- Stops splashes and dust between a bearing plate and the opening in a robot's body that the plate fills.
- The opening, seen along the plate's thickness: 44.5 mm wide and 51 mm high, open at the bottom, where another gasket takes over.
- Round the front, top and rear of the plate runs a step, 3 mm wide, whose floor stands 1.6 mm from the opening's walls.
- The plate is pushed in from the open bottom, so the seal slides along two walls, which have a tapered lead-in, 1 mm wide at the rim, and meets the top last.
- It must stay on the plate while that happens.
- Two in each robot, 400 a year.

The gap is 1.6 mm, and I make the strip 2.4 mm wide, so closed-cell foam is squeezed by a third. It stands 0.8 mm proud of the opening on each side before it goes in, little enough for the lead-in to gather.

I cut it as one U from 3 mm self-adhesive sheet, which fills the step's width. A straight strip folded round the plate would buckle or open at the two top corners, just where water collects. Cut flat, the U has its corners built in, and the laser needs no die for 400 a year.

The outer top corners are rounded 1.2 mm, so they don't catch and roll over as the plate is pushed home. Both legs run to the open edge, where they meet the gasket below. The adhesive holds the strip against the drag of sliding in.

The model, in build123d:

```python
"""Cheek seal, the foam U round a bearing plate (cheek). The origin is on the axis of the plate's bearing; x points to the robot's rear, y up and z along the plate's thickness."""

from build123d import *

BLOCK = 144  # robot's centre to the front of its body
SHELL_Z = 35
WALL = 4
LEDGE_Z = 86
NOTCH_Y = -95.5
CHEEK_GAP = 0.2
SEAL_T, SEAL_W, SEAL_GAP = 3, 2.4, 1.6  # foam seal round a cheek, free and squeezed
DRUM_Y = -129
DRUM_Z = 70


def outline(points):
    """A sketch through corners (x, y) or (x, y, fillet radius)."""
    with BuildSketch() as sketch:
        Polygon(*[p[:2] for p in points], align=None)
        for radius in sorted({p[2] for p in points if len(p) > 2}):
            fillet([sketch.vertices().sort_by_distance((p[0], p[1], 0))[0] for p in points if p[2:] == (radius,)], radius)
    return sketch.sketch


CHEEK_BOX = (WALL - BLOCK - DRUM_Y, SHELL_Z - DRUM_Z, NOTCH_Y - CHEEK_GAP - DRUM_Y, LEDGE_Z - DRUM_Z)  # the plate's front, bottom, rear and top, from the bearing's axis


def seal_line(gap):
    """Front, top and rear of the shell's opening for a cheek, drawn in by gap; the robot's y and z, which are the sketch's x and y, from the bearing's axis."""
    y0, z0, y1, z1 = WALL - BLOCK - DRUM_Y + gap, CHEEK_BOX[1], NOTCH_Y - DRUM_Y - gap, LEDGE_Z - DRUM_Z - gap
    return [(y1, z0), (y1, z1), (y0, z1), (y0, z0)]


with BuildPart() as seal:
    outer = [(*p, 1.2) if k in (1, 2) else p for k, p in enumerate(seal_line(SEAL_GAP - SEAL_W))]
    extrude(outline(outer + seal_line(SEAL_GAP)[::-1]), SEAL_T)

result = seal.part
```
